If someone cranks a closed circuit breaker along its rails, a hinged flap in the truck must stop it. Please design the flap's hinge shaft. Lengths run forward from the rear wall's outer face.

The shaft turns in aligned 12.4 mm holes: in the rear wall (0 to 3 mm), two 3 mm lugs centred at 229 and 279 mm, and the front wall (368 to 371 mm). Another part lies flat on the front wall, so nothing may stand out there. Behind the rear wall 10 mm are free.

The flap is 40 mm wide, centred at 254 mm, with its upper face 4 mm below the shaft's axis and two M5 threads 20 mm apart. It swings 13.5° and must turn with the shaft.

A forced crank lifts the flap's rear edge with 5.6 kN, 34 mm from the hinge; a rod holds it at 56 mm, in the middle of its width. The hinge gets 5.6 × 22/56 = 2.2 kN upward and, as the edge lies 20 mm behind the rod, a tilting moment of 5.6 × 20 = 112 N m. Dusty rooms. 1,500 a year.

Holes of 12.4 mm suit 12 mm bright bar, which needs no turning over its length. I use 42CrMo4, quenched and tempered to a yield point of at least 900 MPa. It cuts more slowly than free-cutting steel, but the work is only grooving, milling and drilling. The shaft is zinc plated and then baked at once, since hydrogen from the plating can crack steel this strong.

Two flats, 8 mm apart and 42 mm long, make the seat for the flap. The lower one takes the flap's push; the upper one carries the heads of two M5 screws, which pass through 5.5 mm holes. So the flap cannot turn on the shaft.

Grooves for two clips lie on either side of the rear wall, with 0.1 mm of play, and fix the shaft lengthwise. It stands out 5 mm there and ends 0.5 mm inside the front wall's face.

The weakest section is at a screw hole. Spread over the flap, 2.2 kN gives 13.7 N m there, over 50 mm³: about 270 MPa. The push at the flap's edge adds to that: its 112 N m load the rear lug with a further 112/50 = 2.2 kN. At the rear hole, 15 mm from the lug, this gives 33.6 N m, less 17.5 N m from the flap's pressure in between, if that grows evenly from the flap's middle to its edge. So the hole sees 13.7 + 16.1 = 30 N m, about 600 MPa.

Drawn bar of 11SMnPb30 yields near 400, so a shaft of it would bend under a forced crank. The 900 MPa of the 42CrMo4 are 1.5 times the load. The shaft still needs a test.

The model, in build123d:

```python
"""Interlock shaft. Along z, which runs forward; the rear wall's outer face lies at z = -86.
Of 42CrMo4, quenched and tempered to a yield point of at least 900 MPa, zinc plated and baked."""

from build123d import *

SIDES = (1, -1)
CLEAR = {3: 3.4, 4: 4.5, 5: 5.5, 6: 6.6, 8: 9, 10: 11, 12: 13, 16: 17}
E_CLIP = {3.2: (7, 0.6), 8: (16, 1), 9: (18.5, 1.1)}  # by groove: outside, thickness
CLIP_GROOVE = {4: 3.2, 10: 8, 12: 9}  # by shaft
CLIP_PLAY = 0.05
END_PLAY = 0.1
LEAD_IN = 0.5
THROUGH = 800
REAR_Y = -86
PAN_T = 3
PAN_FRONT_Y = 285
CORNER_GAP = 0.5
LOCK_SHAFT_D = 12
LOCK_SHAFT_OUT = 5
LOCK_FLATS = 8
FLAP_W = 40
FLAP_SCREW_PITCH = 20
FLAT_L = FLAP_W + 2
MAIN = (168, 168)


def level(z):
    return Plane.XY.offset(z)


def outline(corners):
    """A face through corners (u, v) or (u, v, radius)."""
    with BuildSketch() as sketch:
        with BuildLine():
            Polyline(*[c[:2] for c in corners], close=True)
        make_face()
        for u, v, radius in (c for c in corners if len(c) == 3):
            fillet(sketch.vertices().sort_by_distance((u, v, 0))[0], radius)
    return sketch.face()


def turned(section, mode=Mode.ADD):
    """Revolves a section in (radius, z), a face or its corners, about z."""
    revolve(Plane.XZ * (section if isinstance(section, Face) else outline(section)), Axis.Z, mode=mode)


def rounds(plane, spots, diameter, length, mode=Mode.ADD):
    """Cylinders that stand on a plane; a negative length goes behind it."""
    with BuildSketch(plane) as sketch:
        with Locations(*spots):
            Circle(diameter / 2)
    extrude(sketch.sketch, amount=length, dir=plane.z_dir, mode=mode)


def disc(diameter, z0, z1, mode=Mode.ADD):
    rounds(level(z0), [(0, 0)], diameter, z1 - z0, mode)


def block(xs, ys, zs, mode=Mode.ADD):
    with Locations((sum(xs) / 2, sum(ys) / 2, sum(zs) / 2)):
        Box(*(abs(b - a) for a, b in (xs, ys, zs)), mode=mode)


def about(middle, width):
    return middle - width / 2, middle + width / 2


def cross_hole(diameter, z=0, angle=90):
    with Locations(Pos(0, 0, z) * Rot(0, 0, angle) * Rot(0, 90, 0)):
        Cylinder(diameter / 2, THROUGH, mode=Mode.SUBTRACT)


def groove(root_d, outer_d, z0, z1):
    turned([(root_d / 2, z0), (outer_d / 2 + 1, z0), (outer_d / 2 + 1, z1), (root_d / 2, z1)], Mode.SUBTRACT)


FLAP_SCREW_Y = about(MAIN[0], FLAP_SCREW_PITCH)
LOCK_CLIP_Y = (REAR_Y - END_PLAY - E_CLIP[9][1], REAR_Y + PAN_T + END_PLAY)  # on both sides of the rear wall

with BuildPart() as part:
    disc(LOCK_SHAFT_D, REAR_Y - LOCK_SHAFT_OUT, PAN_FRONT_Y - CORNER_GAP)
    chamfer(part.edges().filter_by(GeomType.CIRCLE), LEAD_IN)
    for y in LOCK_CLIP_Y:
        groove(CLIP_GROOVE[LOCK_SHAFT_D], LOCK_SHAFT_D, y, y + E_CLIP[9][1] + CLIP_PLAY)
    for s in SIDES:
        block(about(0, LOCK_SHAFT_D), (s * LOCK_FLATS / 2, s * LOCK_SHAFT_D), about(MAIN[0], FLAT_L), Mode.SUBTRACT)
    for y in FLAP_SCREW_Y:
        cross_hole(CLEAR[5], y)

result = part.part
```
